Small flat parts, 4 x 3 x 1 mm with corners rounded to 1 mm, are set one by one into a tray by a robot's vacuum nozzle and carried on to the next machine. The tray is 104 mm square and 5 mm thick, lies loose on a flat plate against two rails 6 mm high along its left and rear edges, and must hold at least 150 parts, all the same way round, below its rim; the robot places within ±0.1 mm. One goes with each machine, 200 a year, in a dry workshop where parts must stay clean.

Each part needs a pocket that the robot can't miss and in which the part can't turn round. Pockets of 4.5 x 3.5 mm leave 0.25 mm all round, more than twice the placing error. They are 1.2 mm deep, so a 1 mm part lies below the surface between them.

Twelve by fourteen at 6.5 mm pitch gives 168 places, with walls of 2 and 3 mm. The corner radius is 1.1 mm, which a 2 mm cutter can follow, and the rounded part still fits.

The tray is aluminium, milled and tumbled, so there is no rust or paint. One short routine cuts a pocket and steps on. The pocket field is sunk 0.5 mm, which leaves a raised rim round it, and 3.3 mm of metal stays under the pockets. A groove 8 mm wide crosses the middle at the field's depth.

The model, in build123d:

```python
"""Matrix tray."""

from build123d import *

MATRIX_W, MATRIX_T, MATRIX_FIELD, MATRIX_GROOVE = 104, 5, (80, 93, 0.5), 8
MATRIX_R, MATRIX_EDGE = 1.5, 1
POCKETS, POCKET_PITCH, POCKET_SIZE, POCKET_R = (12, 14), 6.5, (4.5, 3.5, 1.2), 1.1
ADD, CUT = Mode.ADD, Mode.SUBTRACT


def pad(w, h, r, z0, z1, at=(0, 0), mode=ADD):
    """A rectangle with round corners, extruded along z."""
    with BuildSketch(Plane.XY.offset(z0)) as outline:
        with Locations(at):
            RectangleRounded(w, h, r)
    extrude(outline.sketch, z1 - z0, mode=mode)


def slots(length, w, z0, z1, at, angle=0):
    with BuildSketch(Plane.XY.offset(z0)) as outline:
        with Locations(*at):
            SlotCenterToCenter(length, w, rotation=angle)
    extrude(outline.sketch, z1 - z0, mode=CUT)


POCKETS_AT = [((i - (POCKETS[0] - 1) / 2) * POCKET_PITCH, (j - (POCKETS[1] - 1) / 2) * POCKET_PITCH) for j in range(POCKETS[1]) for i in range(POCKETS[0])]
FIELD_Z, FIELD_R = MATRIX_T - MATRIX_FIELD[2], 1.5

with BuildPart() as tray:
    pad(MATRIX_W, MATRIX_W, MATRIX_R, 0, MATRIX_T)
    chamfer(tray.edges().group_by(Axis.Z)[-1], MATRIX_EDGE)
    pad(*MATRIX_FIELD[:2], FIELD_R, FIELD_Z, MATRIX_T, mode=CUT)
    slots(MATRIX_W, MATRIX_GROOVE, FIELD_Z, MATRIX_T, [(0, 0)])
    with BuildSketch(Plane.XY.offset(FIELD_Z)):
        with Locations(*POCKETS_AT):
            RectangleRounded(*POCKET_SIZE[:2], POCKET_R)
    extrude(amount=-POCKET_SIZE[2], mode=CUT)

result = tray.part
```
